This body is the air cylinder of a small robot gripper, 500 a year. Measure from the middle of its underside, z up, y to the back.

Requirements:
- Double-acting at up to 8 bar. The piston is sealed for a 32 mm bore, 20 mm high, and moves 7 mm up from z 15. Its 8 mm rod leaves through the underside and must be guided and sealed.
- The cap's spigot enters 6 mm. Cap: four M4 on 56.4 x 32 mm, a 4 mm dowel at (-26, 0), and an air way at (23.5, 0) that feeds the upper chamber. Its back edge has two notches, 5.2 mm wide at x ±10.5, through which the switches slide in from above.
- The housing below has a flat top with a 17 mm hole in the middle, four M4 threads on 35 x 26 mm, and 4 mm dowels at (26, 11) and (-26, -11).
- Two M5 air fittings on the front.
- On the back: a bracket with M5 on 48 x 20 mm and 8 mm sleeves in the lower two holes, and two 4 mm round magnetic switches.
- Room: 95 x 45 mm in plan.

Piston, stroke, spigot and a 15 mm floor add up to a height of 48 mm. I mill the block from 6061-T6, 64 x 39.6 mm. The bore is honed 0.03 mm over size, and a hard anodic coat then closes it to 32 and resists the seal's wear.

The floor holds a 12 mm seat for a bronze rod bush, with the seal's gland below it, so the bush keeps the seal in. Bore, bush seat and gland are cut in one set-up to keep them in line.

The right port is drilled up to the cap. The left one is drilled down to a shallow recess in the underside, sealed by an O-ring, and from there up through the floor. That avoids a plugged cross hole in the body.

The switch slots open to the back and leave 1.7 mm to the bore: 0.8 × 16 / 1.7 = 7.5 MPa. The four screws to the housing have sunk heads, which the cap covers.

The model, in CadQuery:

```python
"""Cylinder body."""

import math
import cadquery as cq

LEAD, FINE_LEAD = 0.3, 0.2  # lead-in at the mouth of a hole or seat; of a thread or shallow seat
CORNER = 1.5  # chamfer of the upright edges
TAP_DRILL = {4: 3.3, 5: 4.2}
M4_CLEAR = 4.5
M4_COUNTERBORE = 8
BODY_W, BODY_D, BODY_H = 64, 39.6, 48
PANEL_DEPTH, FRONT_PANEL_W, SIDE_PANEL_W, PANEL_GROOVE = 0.3, 33.6, 12.6, 0.6
BORE = 32
BORE_LEAD = 1
HARD_COAT = 0.03  # half of it grows outward, so the bore is honed this much wider
FLOOR = 15
ROD_PASSAGE = 8.3
ROD_BUSH_D = 12
ROD_BUSH_SEAT = 10.2
ROD_SEAL_D = 11
ROD_SEAL_W = 2.2
PORT_X, PORT_Z, PORT_FACE_D, PORT_FACE_DEPTH = 23.5, 24, 9, 1.2  # M5 air ports
PORT_THREAD, PORT_DRILLED = 6, 8.5
AIR_D = 3
FLOOR_AIR_X = -13.5
FACE_RING_DEPTH = 1.15
UPPER_RING_D, LOWER_RING_D, LOWER_RING_X = 7, 17, -18.6  # seats of O-rings 4 x 1.5 and 14 x 1.5
CAP_SCREW_PITCH = (56.4, 32)
CAP_SCREW_THREAD, CAP_SCREW_DRILLED = 10.5, 13
TIE_PITCH = (35, 26)
TIE_SUNK = 5.5
DOWEL_PRESS_DEPTH, DOWEL_SLIP_DEPTH = 7, 5.6
DOWEL_PRESS_D, DOWEL_SLIP_D, DOWELS = 3.98, 4.03, [(26, 11), (-26, -11)]
CAP_DOWEL = (-26, 0)  # lets the cap on one way round only, with its air way over the body's
MOUNT_X, MOUNT_ZS, MOUNT_THREAD, MOUNT_DRILLED = 24, (11, 31), 10, 13  # bracket on the back, 4 x M5
MOUNT_SEAT_D, MOUNT_SEAT_DEPTH = 8, 2.5  # H7 for centring sleeves
SWITCH_X, SWITCH_Y, SWITCH_D, SWITCH_MOUTH = 10.5, 16.8, 4.2, 2.6  # C-slots for 4 mm cylinder switches

# Faces of the block, each with its normal outward
TOP = cq.Plane((0, 0, BODY_H), (1, 0, 0), (0, 0, 1))
BOTTOM = cq.Plane((0, 0, 0), (1, 0, 0), (0, 0, -1))  # local y is -Y
FRONT = cq.Plane((0, -BODY_D / 2, 0), (0, 0, -1), (0, -1, 0))  # local x is -Z, local y is X
BACK = cq.Plane((0, BODY_D / 2, 0), (-1, 0, 0), (0, 1, 0))


def corners(pitch):
    """The four places of a rectangular pattern."""
    return [(sx * pitch[0] / 2, sy * pitch[1] / 2) for sx, sy in ((1, 1), (-1, 1), (-1, -1), (1, -1))]


def entering(plane, points, tool):
    """Copies of a hole's tool that go into a face at the given points."""
    return cq.Workplane(plane).pushPoints(points).eachpoint(lambda place: tool.val().moved(place), True)


def seat(d, depth, lead=LEAD):
    """A flat-bottomed hole with a chamfered mouth."""
    return (
        cq.Workplane("XZ")
        .polyline([(0, 0), (d / 2 + lead, 0), (d / 2, -lead), (d / 2, -depth), (0, -depth)])
        .close()
        .revolve(360, (0, 0, 0), (0, 1, 0))
    )


def tapped(size, thread, drilled):
    return seat(size, thread, FINE_LEAD).union(cq.Workplane("XY").circle(TAP_DRILL[size] / 2).extrude(-drilled))


body = (
    cq.Workplane("XY")
    .box(BODY_W, BODY_D, BODY_H, centered=(True, True, False))
    .edges("|Z")
    .chamfer(CORNER)
    .pushPoints([(0, BODY_D / 2), (0, -BODY_D / 2)])
    .rect(FRONT_PANEL_W, 2 * PANEL_DEPTH)
    .cutBlind(BODY_H)
    .rarray(FRONT_PANEL_W, BODY_D, 2, 2)
    .polygon(4, 2 * PANEL_GROOVE)
    .cutBlind(BODY_H)
    .pushPoints([(BODY_W / 2, 0), (-BODY_W / 2, 0)])
    .rect(2 * PANEL_DEPTH, SIDE_PANEL_W)
    .cutBlind(BODY_H)
    .pushPoints([(SWITCH_X, SWITCH_Y), (-SWITCH_X, SWITCH_Y)])
    .circle(SWITCH_D / 2)
    .cutBlind(BODY_H)
    .pushPoints([(x, SWITCH_Y + SWITCH_D / 2) for x in (SWITCH_X, -SWITCH_X)])
    .rect(SWITCH_MOUTH, SWITCH_D)
    .cutBlind(BODY_H)
)

# Bore, bush seat, seal gland and rod passage
body = (
    body.copyWorkplane(cq.Workplane(TOP))
    .pushPoints([(0, 0)])
    .cskHole(BORE + HARD_COAT, BORE + HARD_COAT + 2 * BORE_LEAD * math.tan(math.radians(30)), 60, BODY_H - FLOOR)
    .cut(seat(ROD_BUSH_D, ROD_BUSH_SEAT).translate((0, 0, FLOOR)))
    .copyWorkplane(cq.Workplane("XY", origin=(0, 0, FLOOR)))
    .pushPoints([(0, 0)])
    .hole(ROD_SEAL_D, ROD_BUSH_SEAT + ROD_SEAL_W)
    .cut(entering(BOTTOM, [(0, 0)], seat(ROD_PASSAGE, FLOOR)))
)

# Screws and dowels
body = (
    body.cut(entering(TOP, corners(CAP_SCREW_PITCH), tapped(4, CAP_SCREW_THREAD, CAP_SCREW_DRILLED)))
    .copyWorkplane(cq.Workplane(TOP))
    .pushPoints(corners(TIE_PITCH))
    .cboreHole(M4_CLEAR, M4_COUNTERBORE, TIE_SUNK)
    .cut(entering(TOP, [CAP_DOWEL], seat(DOWEL_PRESS_D, DOWEL_PRESS_DEPTH)))
    .cut(entering(BOTTOM, [(x, -y) for x, y in DOWELS], seat(DOWEL_SLIP_D, DOWEL_SLIP_DEPTH)))
)

# Ports: the right one opens the jaws, the left one closes them
ports = [(-PORT_Z, PORT_X), (-PORT_Z, -PORT_X)]
port_thread = tapped(5, PORT_THREAD, PORT_DRILLED).translate((0, 0, -PORT_FACE_DEPTH))
body = (
    body.cut(entering(FRONT, ports, seat(PORT_FACE_D, PORT_FACE_DEPTH, FINE_LEAD)))
    .copyWorkplane(cq.Workplane(FRONT))
    .pushPoints(ports)
    .hole(AIR_D, (BODY_D + AIR_D) / 2)
    .cut(entering(FRONT, ports, port_thread))
    .copyWorkplane(cq.Workplane(TOP))
    .pushPoints([(PORT_X, 0)])
    .cboreHole(AIR_D, UPPER_RING_D, FACE_RING_DEPTH, BODY_H - PORT_Z)
    .copyWorkplane(cq.Workplane("XY", origin=(0, 0, PORT_Z)))
    .pushPoints([(-PORT_X, 0)])
    .hole(AIR_D, PORT_Z)
    .copyWorkplane(cq.Workplane(BOTTOM))
    .pushPoints([(FLOOR_AIR_X, 0)])
    .hole(AIR_D, FLOOR)
    .pushPoints([(LOWER_RING_X, 0)])
    .hole(LOWER_RING_D, FACE_RING_DEPTH)
)

# Side mounting
mounts = [(x, z) for x in (MOUNT_X, -MOUNT_X) for z in MOUNT_ZS]
sleeves = [(x, MOUNT_ZS[0]) for x in (MOUNT_X, -MOUNT_X)]
body = (
    body.cut(entering(BACK, mounts, tapped(5, MOUNT_THREAD, MOUNT_DRILLED)))
    .cut(entering(BACK, sleeves, seat(MOUNT_SEAT_D, MOUNT_SEAT_DEPTH)))
)

result = body
```
